- Hangs a payload tray under the floor of a drone's body.
- Datum: the floor's top face, at the middle of the four M5 holes, which lie 152 mm across by 90 mm along.
- Below it: four rubber mounts with M6 threads, 132 mm under the datum and 95 mm apart lengthwise. Their outer faces are 184 mm apart across the aircraft.
- The floor has a slot 8 x 133 mm on each side, centred 91.5 mm out, for whatever goes down.
- About 70 mm below the floor, the hull skin has four slots, 48 x 10 mm, in line with the mounts.
- Two 4 mm leads run down near the middle, 12.5 mm ahead of it.
- Load: 25 kg, at 3 g downward (736 N) or 1 g sideways (245 N), with its centre 197 mm below the mounts and 12.5 mm ahead of the datum. The thin floor should not be bent by the side load.
- Quantity: 60 a year.

The side load decides this part. Two separate hangers would twist the floor, so one stirrup spans it and takes the bending itself.

It is 3 mm 5052-H32, laser-cut and bent twice with a 4 mm inside radius, which needs no tooling of its own. Each side takes 123 N at 133.5 mm, or 16.4 N m. Tipping and weight pull one side down with 245 x 197 / 187 + 123 = 381 N, 17.5 mm outside the bolts: 6.7 N m more. Across the bolt holes, 120 mm of sheet then sees 128 MPa on average. The load hangs 12.5 mm ahead of the middle, so the front mounts take 60 / 95 = 63% of the weight and the side force, and half of the tipping. That puts 10.4 + 3.6 = 14 N m on the front 60 mm of sheet, or about 155 MPa; the alloy yields at roughly 190.

The sides stay 131 mm wide near the bend, where the moment is greatest. Lower down each splits into two legs 36 mm wide, which pass the 48 mm hull slots with 6 mm to spare at each end. The leg ends are rounded about 6.6 mm holes for the mounts' screws.

A 136 x 43 mm window in the top lets the leads through and saves weight.

The part in CadQuery (millimetres):

```python
"""Payload rail. One stirrup across the floor, which carries a side load by itself; upside down, its top face at z = 0, 3 mm above the datum on the floor."""

import cadquery as cq

SIDES = (1, -1)  # port, starboard
CLEAR = {3: 3.4, 4: 4.5, 5: 5.5, 6: 6.6, 8: 9}
FLOOR_Z = -186
TRAY = (140, 210, 88)
ISOLATOR, ISOLATOR_YS, ISOLATOR_Z = (40, 22), (-120, -25), -318
RAIL_SHEET, RAIL_LEG = 3, 36
RAIL_X = TRAY[0] / 2 + ISOLATOR[1]
RAIL_BOLT = (76, 45)

RAIL_BEND, RAIL_WEB, RAIL_DROP, ISOLATOR_PITCH = 4, 60, FLOOR_Z + RAIL_SHEET - ISOLATOR_Z, ISOLATOR_YS[1] - ISOLATOR_YS[0]
RAIL_LENGTH, RAIL_WINDOW, RAIL_GAP = ISOLATOR_PITCH + RAIL_LEG, (136, 43), 30


def channel_block(half_width, floor, radius):
    """A long block on the given floor, its two lower edges rounded."""
    return (
        cq.Workplane("XY", origin=(0, 0, floor))
        .box(2 * half_width, 2 * RAIL_LENGTH, RAIL_DROP + RAIL_LEG - floor, centered=(True, True, False))
        .faces("<Z").edges("|Y").fillet(radius)
    )


def window(width, start, radius):
    """An opening between the legs, right across the rail, from start to the centres of the isolator bolts."""
    return (
        cq.Workplane("XY", origin=(0, 0, start))
        .box(4 * RAIL_X, width, RAIL_DROP - start, centered=(True, True, False))
        .faces("<Z").edges("|X").fillet(radius)
    )


def rail_side():
    """The side view of the rail, as a solid right across it."""
    outer, middle, inner = RAIL_LENGTH / 2, ISOLATOR_PITCH / 2, (ISOLATOR_PITCH - RAIL_LEG) / 2
    tip = RAIL_DROP + RAIL_LEG / 2
    return (
        cq.Workplane("YZ")
        .moveTo(-outer, -RAIL_SHEET)
        .lineTo(outer, -RAIL_SHEET)
        .lineTo(outer, RAIL_DROP)
        .threePointArc((middle, tip), (inner, RAIL_DROP))
        .lineTo(-inner, RAIL_DROP)
        .threePointArc((-middle, tip), (-outer, RAIL_DROP))
        .close()
        .pushPoints([(s * ISOLATOR_PITCH / 2, RAIL_DROP) for s in SIDES])
        .circle(CLEAR[6] / 2)
        .extrude(2 * RAIL_X, both=True)
        .cut(window(ISOLATOR_PITCH - RAIL_LEG - 24, RAIL_GAP, 14))
        .cut(window(ISOLATOR_PITCH - RAIL_LEG, RAIL_WEB - 12, 28))
    )


def rail_top():
    """The window and the bolt holes in the top."""
    return (
        cq.Workplane("XY")
        .slot2D(*RAIL_WINDOW)
        .extrude(RAIL_SHEET)
        .union(
            cq.Workplane("XY")
            .rarray(2 * RAIL_BOLT[0], 2 * RAIL_BOLT[1], 2, 2)
            .circle(CLEAR[5] / 2)
            .extrude(RAIL_SHEET)
        )
    )


result = (
    channel_block(RAIL_X + RAIL_SHEET, 0, RAIL_BEND + RAIL_SHEET)
    .cut(channel_block(RAIL_X, RAIL_SHEET, RAIL_BEND))
    .intersect(rail_side())
    .cut(rail_top())
)
```
